In a planetary gearhead, three output planets push a carrier round, and the carrier turns the output shaft. Design that carrier.

- Datum: z = 0 lies 0.5 mm behind the rear face of the shaft's bearing; z runs rearward.
- Bearing: its inner ring, 17 to 21.6 mm across, must be touched at z = -0.5. The outer ring and housing end in the same plane and stand still.
- Shaft: 15.07 h6 seat ending at z = 6, with a flat 6.5 mm from the axis on the +x side.
- Planet pins: 6 h5 x 19, at 15.00 mm radius once fitted, at 0°, 120° and 240°. Front ends at z = 0.2.
- Washers, 12 mm across, round each pin at z = 6.
- Surrounding ring gear: 47 mm inside its teeth.
- Torque reverses: 26 N m running, 37.5 N m held. No play is allowed at shaft or pins.
- 300 a year, running in grease.

Reversing torque without play asks for grip, so shaft and pins are pressed in. An H7 bore of 15 mm gives 0.041 to 0.07 mm of interference on the seat; the flat in the bore only backs it up.

The tightest fit may strain 42CrMo4 just past yield, so its grip is still to be tested. The disc is turned, its pin holes are reamed and its flatted bore is broached. The 5.97 H6 pin holes lie at 14.99 mm radius because the pressed-in shaft swells the disc by about 0.01 mm.

The disc is 42 mm across, which is 2 x (15 + 6): it backs the washers out to their rims and clears the ring gear by 2.5 mm. A 22 mm boss, 0.5 mm high, meets only the inner ring and holds the rest off the still parts.

At 37.5 N m each pin carries 37.5/(3 x 0.015) = 833 N. The 6 mm thickness gives each pin 5.8 mm of hold.

The part in FreeCAD (millimetres):

```python
"""Output carrier."""

import math
import FreeCAD as App
import Part
from FreeCAD import Vector

EDGE = 0.3  # lead-in and edge break
UNDERSIZE = 0.03
THIRDS = (0, 120, 240)
MODULE = 0.5
SUN_TEETH = 24
PLANET_TEETH = 36
ORBIT = MODULE * (SUN_TEETH + PLANET_TEETH) / 2
PIN_D = 6
OUT_CARRIER_T = 6
CARRIER_D, CARRIER_BOSS_D, CARRIER_BOSS_H = 42, 22, 0.5
CARRIER_SWELL = 0.01  # the shaft swells the output carrier, so its pin holes are reamed this much nearer the axis
STUB_D, STUB_FLAT = 15, 6.5  # seat of the output carrier


def polar(r, angle):
    return r * math.cos(math.radians(angle)), r * math.sin(math.radians(angle))


def flatted_hole(d, flat):
    hole = Part.makeCylinder(d / 2, 2 * CARRIER_D, Vector(0, 0, -CARRIER_D))
    return hole.cut(Part.makeBox(d, 2 * d, 2 * CARRIER_D, Vector(flat, -d, -CARRIER_D)))


def lead_in(d, z):
    """Chamfered mouth of a flatted hole."""
    return Part.makeCone(d / 2 + EDGE, d / 2, EDGE, Vector(0, 0, z))


OUT_PIN_HOLES = [polar(ORBIT - CARRIER_SWELL, turn) for turn in THIRDS]

disc = Part.makeCylinder(CARRIER_D / 2, OUT_CARRIER_T)
disc = disc.makeChamfer(EDGE, [e for e in disc.Edges if isinstance(e.Curve, Part.Circle)])
boss = Part.makeCylinder(CARRIER_BOSS_D / 2, CARRIER_BOSS_H, Vector(0, 0, -CARRIER_BOSS_H))
disc = disc.fuse(boss).removeSplitter()

disc = disc.cut(flatted_hole(STUB_D, STUB_FLAT))
disc = disc.cut(lead_in(STUB_D, -CARRIER_BOSS_H))
for x, y in OUT_PIN_HOLES:
    disc = disc.cut(Part.makeCylinder((PIN_D - UNDERSIZE) / 2, 2 * CARRIER_D, Vector(x, y, -CARRIER_D)))

result = disc.removeSplitter()
Part.show(result)
```
